The crossbeam of a gantry is an aluminium channel 660 mm long and 100 high, open to the rear, and this part shuts that opening. With x from the beam's middle and z from its centreline, the channel offers two flat lands along its full length, from 38 to 50 above and below the centreline, on ribs 10 mm deep. Inside are cables and a 57 mm square stepper motor centred at x 298, whose rear end stops 1.5 mm short of the lands; its plug is on the side toward the middle. The motor's warmth must get out. Fitters open the beam to reach motor and belt tensioner. It bears no load, and 400 are made a year.

It is a lid, so I use flat 1.5 mm aluminium 5052, laser-cut and anodised like the beam. At 659 x 100 it covers the channel with 0.5 mm spare at each end.

It has to stay flat, because the motor ends only 1.5 mm inside it. A fold or a pressed bead toward the inside would touch.

Six M3 screws hold it, at x -270, 0 and 270 and 43 above and below the centreline. That is near the middle of the 12 mm lands, and the ribs are deep enough for the threads. Six are quick to take out.

Fourteen slots, 40 x 4, let the heat out. They lie in two columns from x 196 to 284, beside the motor and only partly over it, because slots right behind it would be covered by its end.

CAD program (build123d, mm):

```python
"""Beam back. It lies on its outer face, z = 0, with x from the beam's middle and y upward from the centreline (the brief's z)."""

import math
from functools import cache
from build123d import *

UP = (0, 0, 1)
RIGHT = (1, 0, 0)
CUT = Mode.SUBTRACT


def grid(across, along):
    return [(a, b) for a in across for b in along]


def pair(pitch, middle=0):
    return (middle - pitch / 2, middle + pitch / 2)


def row(count, pitch, middle=0):
    return [middle + (k - (count - 1) / 2) * pitch for k in range(count)]


CLEAR = {3: 3.4, 4: 4.5, 5: 5.5, 6: 6.6, 8: 9}
BASE_W = 660
SHEET = 1.5
BEAM_H = 100
BEAM_COVER_SCREWS = grid(row(3, 270), pair(86))


def on_z(points, z=0):
    return [(a, b, z) for a, b in points]


def facing(points, out, frame=Location()):
    """A place at each point, with its z axis along out."""
    return [frame * Plane(p, z_dir=out).location for p in points]


def outline(corners, plane=Plane.XY, radius=0):
    """A sketch through corners (a, b) or (a, b, radius)."""
    with BuildSketch(plane) as sketch:
        Polygon(*[c[:2] for c in corners], align=None)
        radii = [c[2] if len(c) > 2 else radius for c in corners]
        for r in sorted(set(radii) - {0}):
            fillet([v for v in sketch.vertices() if any(own == r and math.dist(c[:2], (v.X, v.Y)) < 1e-4 for c, own in zip(corners, radii))], r)
    return sketch.sketch


def block(x, y, z, radius=0, mode=Mode.ADD):
    with BuildSketch(Plane((sum(x) / 2, sum(y) / 2, min(z)), RIGHT, UP)) as sketch:
        size = abs(x[1] - x[0]), abs(y[1] - y[0])
        RectangleRounded(*size, radius) if radius else Rectangle(*size)
    extrude(sketch.sketch, abs(z[1] - z[0]), mode=mode)


def turned(profile, mode=Mode.ADD):
    """A profile of (radius, z) revolved about Z."""
    revolve(outline(profile, Plane.XZ), Axis.Z, mode=mode)


def windows(points, plane, size, depth, mode=CUT):
    """Openings of (length, width, corner radius) at points of a plane, sunk behind it."""
    length, width, radius = size
    with BuildSketch(plane) as sketch:
        with Locations(*points):
            if not radius:
                Rectangle(length, width)
            elif 2 * radius < width:
                RectangleRounded(length, width, radius)
            else:
                SlotOverall(length, width)
    extrude(sketch.sketch, -depth, mode=mode)


@cache
def hole_shape(profile):
    with BuildPart() as shape:
        turned(profile)
    return shape.part


def holes(points, out, *steps, point=False, countersink=0):
    """Holes in a face that looks along out, by steps of (diameter, depth); point: they end in the drill's cone."""
    profile, z = [(0, 0)], 0
    if countersink:
        profile.append((countersink / 2, 0))
        z = (steps[0][0] - countersink) / 2
    for d, depth in steps:
        profile += [(d / 2, z), (d / 2, -depth)]
        z = -depth
    profile.append((0, z - point * d / 2 / math.tan(math.radians(59))))
    with Locations(*facing(points, out)):
        add(hole_shape(tuple(profile)), mode=CUT)


with BuildPart() as cover:
    block(pair(BASE_W - 1), pair(BEAM_H), (0, SHEET), 1)
    holes(on_z(BEAM_COVER_SCREWS, SHEET), UP, (CLEAR[3], SHEET))
    windows(grid(pair(48, 240), row(7, 8)), Plane.XY.offset(SHEET), (40, 4, 2), SHEET)

result = cover.part
```
